Two covers a year for a battery junction box on an open, splashed deck. The cover also carries the craft's emergency stop button.

The box is 92 × 112 mm outside with 5 mm corners. Take its centre as datum. It has posts for 2.9 mm tapping screws at x ±41, y ±51. The posts stand 1.4 mm above the rim, and a 2 mm foam seal, stuck to the cover, is squeezed down to that height.

The button sits at x 27, y 12. Its M12 threaded neck is 14 mm long and is held from inside by a nut 6 mm thick. People will press it in a hurry; count on 50 N.

Inside are live 44 V bars, so the cover must insulate. It comes off for service from above, with no leads bolted to it except the button's.

The cover has to insulate, stay flat on its seal and take a push. PA12 does that, and printing costs no tool for two pieces.

It is a plain plate, 92 × 112 mm with 5 mm corners, flush with the box all round. The flat underside gives the foam an even face, and the box's posts set the squeeze, so the lid needs no rim of its own.

I make it 5 mm thick. With the 6 mm nut that uses 11 of the 14 mm of thread on the button. Four 3.2 mm holes clear the tapping screws, and a 12.3 mm hole takes the button's neck. The four posts stop the plate at its corners, but between them 3 mm is too thin: taken as a PA12 beam (1700 N/mm²) 92 mm wide on posts 102 mm apart, it sags 50 × 63² × 39² / (3 × 1700 × 207 × 102) = 2.8 mm under the push, and the seal has only 1.4 mm to give. The squeezed foam can also lift so limp a plate between the screws and let splashes in to the live bars. At 5 mm the same sum gives 0.6 mm. The button sits toward one side, so I also let the near half of the plate, 46 mm wide, carry its share of the push alone, 50 × 68 / 82 = 41 N: it sags 41 × 63² × 39² / (3 × 1700 × 479 × 102) = 1.0 mm, still inside the 1.4 mm. The plate needs 2.9 × 13 mm screws, which go 8 mm into the posts' 9 mm pilot holes.

CAD program (CadQuery, mm):

```python
"""Junction lid."""

import cadquery as cq

CORNERS = ((1, 1), (1, -1), (-1, -1), (-1, 1))


def four(x, y):
    return [(sx * x, sy * y) for sx, sy in CORNERS]


CLEAR = {2.2: 2.5, 2.9: 3.2, 3: 3.4, 4: 4.5, 4.2: 4.5, 5: 5.5, 6: 6.6, 10: 10.2, 12: 12.3}
JUNCTION = (92, 112, 42)
JUNCTION_LID_T = 5  # stiff enough between the posts for a push on the button; takes 2.9 x 13 screws
JUNCTION_POSTS = four(41, 51)
STOP_AT, STOP_HOLE = (27, 12), CLEAR[12]


lid = (
    cq.Workplane("XY")
    .rect(JUNCTION[0], JUNCTION[1])
    .extrude(JUNCTION_LID_T)
    .edges("|Z")
    .fillet(5)
)
lid = lid.cut(
    cq.Workplane("XY").pushPoints(JUNCTION_POSTS).circle(CLEAR[2.9] / 2).extrude(JUNCTION_LID_T)
)
lid = lid.cut(
    cq.Workplane("XY").pushPoints([STOP_AT]).circle(STOP_HOLE / 2).extrude(JUNCTION_LID_T)
)

result = lid
```
